A robot stands on a vertical steel pipe, 406.4 mm in outside diameter. In the back of the pipe is a service opening, 200 mm wide across the chord and 240 mm high, with 20 mm corner radii. Please design what closes it.

Datum: the opening's centre, on the pipe's surface. Four M5 threads are in the pipe wall, 33° to either side round the pipe's axis and 110 mm above and below centre. A welded flange begins 170 mm above the centre, so stay at least 20 mm under it.

It keeps dust and fingers out and carries no load from the robot. Technicians take it off by hand to reach a motor. It shouldn't stand out from the pipe, since people walk past. Indoors; 50 a year.

A flat lid would stand far off a round pipe, so the door follows it: 2 mm S235 rolled to an inner radius of 203.2 mm, the pipe's own. It then adds only its thickness and the screw heads.

The opening's edges lie 29.5° from the middle. I let the door span 74°, which laps the wall by about 27 mm on each side, and make it 280 mm high, 20 mm beyond the opening at top and bottom. Its upper edge stays 30 mm below the flange.

The four 5.5 mm holes fall within the side laps, about 14 mm from the door's edge. They are laser cut in the flat blank together with the outline, and the blank is then rolled, deburred and painted. Nothing here needs a stiffening fold: the curve stiffens the sheet, and the only load is a hand.

CAD program (CadQuery, mm):

```python
"""Column door. Z runs up the pipe's axis from the pipe's lower end; the opening's centre is at (0, 203.2, 535)."""

import math
import cadquery as cq

PEDESTAL_H = 745
CLEAR = {3: 3.4, 4: 4.5, 5: 5.5, 6: 6.6, 8: 9, 10: 11, 12: 14, 9.525: 10.5}


def polar(r, angle):
    return r * math.cos(math.radians(angle)), r * math.sin(math.radians(angle))


PLATE_T = 20
COLUMN_D = 406.4
DISC_T = 20
DOOR_DROP = 170
DOOR_ARC, DOOR_H, DOOR_T, DOOR_SCREW_ARC, DOOR_SCREW_H = 74, 280, 2, 66, 220


def sector(plane, r, width, arc):
    """A piece of a ring, about the y axis."""
    inner, outer = r - width / 2, r + width / 2
    start, end = 90 - arc / 2, 90 + arc / 2
    return (
        plane.moveTo(*polar(inner, start))
        .lineTo(*polar(outer, start))
        .threePointArc((0, outer), polar(outer, end))
        .lineTo(*polar(inner, end))
        .threePointArc((0, inner), polar(inner, start))
        .close()
    )


COLUMN_L = PEDESTAL_H - PLATE_T - DISC_T
DOOR_Z = COLUMN_L - DOOR_DROP

door = sector(
    cq.Workplane("XY", origin=(0, 0, DOOR_Z - DOOR_H / 2)), (COLUMN_D + DOOR_T) / 2, DOOR_T, DOOR_ARC
).extrude(DOOR_H)

# screws, drilled square to the pipe's axis
screws = (
    cq.Workplane("XZ", origin=(0, 0, DOOR_Z))
    .pushPoints([(0, -DOOR_SCREW_H / 2), (0, DOOR_SCREW_H / 2)])
    .circle(CLEAR[5] / 2)
    .extrude(-COLUMN_D)
)
for way in (1, -1):
    door = door.cut(screws.rotate((0, 0, 0), (0, 0, 1), way * DOOR_SCREW_ARC / 2))

result = door
```
